Four proximity switches under a rail car read steel flags in the floor. They need a carrier that hangs from one of the car's cross members. Sizes: x from the car's centre line, y from the member's middle, z from the floor.

- The member is an 80 x 80 square tube with its top at z = 240 and corners of 12 mm radius. It has M6 threads in its top at x = 200 and 380, y = 0.
- A shelf with the switches is welded to the carrier at y = −45, from x = 150 to 400, at z = 40 to 45.
- A cable box needs M4 threads at x = 197 and 333, z = 190. Its screws reach 4 mm into the carrier.
- Scrap higher than 6 mm must not get at the switches from behind.
- A knock from scrap: 500 N near the floor.
- It must come off upward, between two rollers.
- Two a year.

Coming off upward suggests a hook: a plate that lies on top of the member and hangs down its face. It is one piece of 5 mm S235, laser-cut and folded once, 250 mm wide to match the shelf. The upper leg reaches 60 mm back over the member, past the two threads, with a 6.6 mm hole for each. The bend's inner radius is 5 mm and the tube's corner 12 mm, so both legs lie flat on the tube.

The long leg goes down to z = 6. That makes it the shield behind the switches as well as their support. A knock of 500 N at its foot, 234 mm below the bend, gives 117,000/1,042 = 112 N/mm², which 5 mm of S235 carries. The same thickness holds the M4 threads for the cable box without nuts. After welding to the shelf it is zinc-plated.

CAD program (build123d, mm):

```python
"""Switch hanger. It hooks over a cross member and reaches down behind the four travel switches."""

from build123d import *

BEAM_H = 160
BEAM_Z = 80
DECK = BEAM_Z + BEAM_H
CROSS = 80
HOLE_MID = 200
HOLE_FAR = 380
HANGER_T, HANGER_TOP, SWITCH_HANGER_XS = 5, 60, (150, 400)
PROX_XS = (175, 235, 295, 355)
PROX_GUARD_Z = 6
SPLITTER_Z = 190
SPLITTER_SCREWS = 136
CLEAR = {3: 3.4, 4: 4.5, 5: 5.5, 6: 6.6, 8: 9, 10: 11, 12: 13.5, 16: 17.5}
RIGHT = (1, 0, 0)
SIDES = (-1, 1)


def folded(t, *corners, plane=Plane.XY):
    """The section of a folded sheet: one face runs through the corners, the metal lies to its left, and the inner radius is t."""
    line = [Vector(c) for c in corners]
    lefts = [(b - a).normalized().rotate(Axis.Z, 90) for a, b in zip(line, line[1:])]
    mitres = [lefts[0], *[(a + b) / (1 + a.dot(b)) for a, b in zip(lefts, lefts[1:])], lefts[-1]]
    back = [p + m * t for p, m in zip(line, mitres)]
    with BuildSketch(plane) as section:
        with BuildLine():
            Polyline(*line, *back[::-1], close=True)
        make_face()
        for k in range(1, len(line) - 1):
            outer, inner = (line[k], back[k]) if lefts[k - 1].cross(lefts[k]).Z > 0 else (back[k], line[k])
            fillet(section.vertices().sort_by_distance(inner)[0], t)
            fillet(section.vertices().sort_by_distance(outer)[0], 2 * t)
    return section.sketch


def circles(d, places, plane=Plane.XY):
    with BuildSketch(plane) as pattern:
        with Locations(*places):
            Circle(d / 2)
    return pattern.sketch


def pierce(d, places, plane=Plane.XY, reach=30):
    """Holes through the wall that lies at the plane."""
    extrude(circles(d, places, plane), reach, both=True, mode=Mode.SUBTRACT)


PROX_X = sum(PROX_XS) / len(PROX_XS)
SPLITTER_HOLES = [(PROX_X + s * SPLITTER_SCREWS / 2, SPLITTER_Z) for s in SIDES]

face = -CROSS / 2
with BuildPart() as hanger:
    extrude(folded(HANGER_T, (face, PROX_GUARD_Z), (face, DECK), (face + HANGER_TOP, DECK), plane=Plane.YZ.offset(SWITCH_HANGER_XS[0])), SWITCH_HANGER_XS[1] - SWITCH_HANGER_XS[0], dir=RIGHT)
    pierce(CLEAR[6], [(HOLE_MID, 0), (HOLE_FAR, 0)], Plane.XY.offset(DECK))
    pierce(4, SPLITTER_HOLES, Plane.XZ.offset(CROSS / 2))

result = hanger.part
```
